A winch's load brake squeezes a ratchet wheel between two friction discs. This part is the fixed side of the squeeze, and the screw that a drive nut closes on. Measure x from its end at the frame.

- Shaft: 15.815 mm, with a 3/16 in cross hole at x 4.2 for a 2 in long pin.
- Discs: 50.8 mm outside, 32.1 mm inside, 2 mm thick. The first one lies at x 12.
- Ratchet: 9.7 mm thick, between the discs, on a dry bush of 31.75 mm bore. It must turn freely and stay centred.
- Nut: 1-6 Acme, two starts, lead 8.47 mm, right-handed. Its face is at x 25.7, its thread runs from x 31.2 to 51.2, and its floor is at x 58.2. It is bored 32.25 mm from the face to the thread, and 26 mm from the thread to the floor. All of these move 4 mm closer as the discs wear out.
- Clamp 3.8 kN; torque up to 55 Nm.
- Quantity: 3,000 a year.

Flange, journal and thread must run true to each other, so one piece of 42CrMo4 is turned with all three.

The flange is 50.8 mm across, which backs the whole disc and covers the 2 in pin. It is 12 mm thick, so 5.4 mm of steel is left between the pin's hole and the friction face.

A 31.69 mm journal centres the discs and carries the ratchet's bush with 0.06 mm play. It ends at x 26.7, 1 mm past the second disc, so that disc can't drop off.

The thread starts at x 33.7 and is 20 mm long, with a 2.5 mm lead-in. It ends at x 53.7, which is 0.5 mm short of the nut's floor when the discs are worn out. Before it, a relief 7 mm long and 20.4 mm in diameter lets the threading tool run out. That is the thinnest wall, 2.3 mm round the 15.875 mm bore; the clamp puts 29 MPa on it.

CAD program (FreeCAD, mm):

```python
"""Brake bolt. The brief's x is z here; names that end in _X count from the middle of the frame instead."""

import FreeCAD as App
import Part
from FreeCAD import Vector
from math import ceil, radians, tan

IN = 25.4
RUN = 0.06
WALL = 5
SPACER_L, GUARD_T = 82.2, 1
INNER_X = (SPACER_L + GUARD_T) / 2
OUTER_X = INNER_X + WALL
BORE = 5 / 8 * IN
BUSH_FLANGE_T = IN / 8
PIN_D = 3 / 16 * IN
SHAFT_FLOAT = 0.4  # the shaft can slide this far each way
SHOULDER_X = OUTER_X + BUSH_FLANGE_T + SHAFT_FLOAT
DISC_D = 2 * IN
DISC_T = 2
BRAKE_FLANGE_T = 12
LONG_PIN_AT = 4.2
JOURNAL_D = 5 / 4 * IN
RATCHET_T = 9.7
DISC_X = SHOULDER_X + BRAKE_FLANGE_T
RATCHET_X = DISC_X + DISC_T
NUT_X = RATCHET_X + RATCHET_T + DISC_T
ACME_D, ACME_PITCH, ACME_STARTS, ACME_ANGLE, ACME_PLAY = IN, IN / 6, 2, 29, 0.1
ACME_LEAD, ACME_MEAN = ACME_STARTS * ACME_PITCH, ACME_D - ACME_PITCH / 2
BOLT_ROOT = 20.7
BOLT_NECK = 20.4
ACME_L, ACME_LEAD_IN, RELIEF = 20, 2.5, 7
JOURNAL_END_X = NUT_X + 1
BOLT_THREAD_X = JOURNAL_END_X + RELIEF


def turned(*points):
    """A solid of revolution about z through (radius, z) corners."""
    corners = [Vector(r, 0, z) for r, z in points]
    face = Part.Face(Part.makePolygon(corners + corners[:1]))
    return face.revolve(Vector(0, 0, 0), Vector(0, 0, 1), 360)


def acme_width(diameter, root):
    """The width at that diameter of the thread's groove, which narrows toward its root."""
    inward = 1 if root < ACME_MEAN else -1
    return ACME_PITCH / 2 + ACME_PLAY + inward * (diameter - ACME_MEAN) * tan(radians(ACME_ANGLE / 2))


def acme_thread(blank, root, crest):
    """The blank less the grooves of both starts; one of them crosses +x at z = 0."""
    mouth = crest + (0.4 if crest > root else -0.4)
    corners = [Vector(d / 2, 0, side * acme_width(d, root) / 2) for d, side in ((root, -1), (mouth, -1), (mouth, 1), (root, 1))]
    profile = Part.makePolygon(corners + corners[:1])
    turns = ceil(ACME_L / ACME_LEAD) + 1
    helix = Part.Wire(Part.makeLongHelix(ACME_LEAD, turns * ACME_LEAD, ACME_MEAN / 2, 0))
    groove = helix.makePipeShell([profile], True, True)
    # the blank's seam stays clear of the joints between turns, which lie at +x
    thread = blank.rotated(Vector(0, 0, 0), Vector(0, 0, 1), 90)
    for k in range(-ACME_STARTS, 0):
        thread = thread.cut(groove.translated(Vector(0, 0, k * ACME_PITCH)))
    return thread


def brake_bolt_profile():
    """Pressure flange, and the journal that centres discs and ratchet."""
    flange, journal, end = DISC_D / 2, (JOURNAL_D - RUN) / 2, JOURNAL_END_X - SHOULDER_X
    return [(flange - 0.5, 0), (flange, 0.5), (flange, BRAKE_FLANGE_T), (journal, BRAKE_FLANGE_T), (journal, end - 0.5), (journal - 0.5, end)]


crest, start = ACME_D / 2, BOLT_THREAD_X - SHOULDER_X
blank = turned((0, 0), (crest, 0), (crest, ACME_L - ACME_LEAD_IN), (crest - ACME_LEAD_IN, ACME_L), (0, ACME_L))
bolt = turned((0, 0), *brake_bolt_profile(), (BOLT_NECK / 2, start - RELIEF), (BOLT_NECK / 2, start), (0, start))
bolt = bolt.fuse(acme_thread(blank, BOLT_ROOT, ACME_D).translated(Vector(0, 0, start)))

bore = Part.makeCylinder(BORE / 2, start + ACME_L + 2, Vector(0, 0, -1))
pin_hole = Part.makeCylinder(PIN_D / 2, 2 * DISC_D, Vector(0, -DISC_D, LONG_PIN_AT), Vector(0, 1, 0))

result = bolt.cut(bore).cut(pin_hole)
Part.show(result)
```
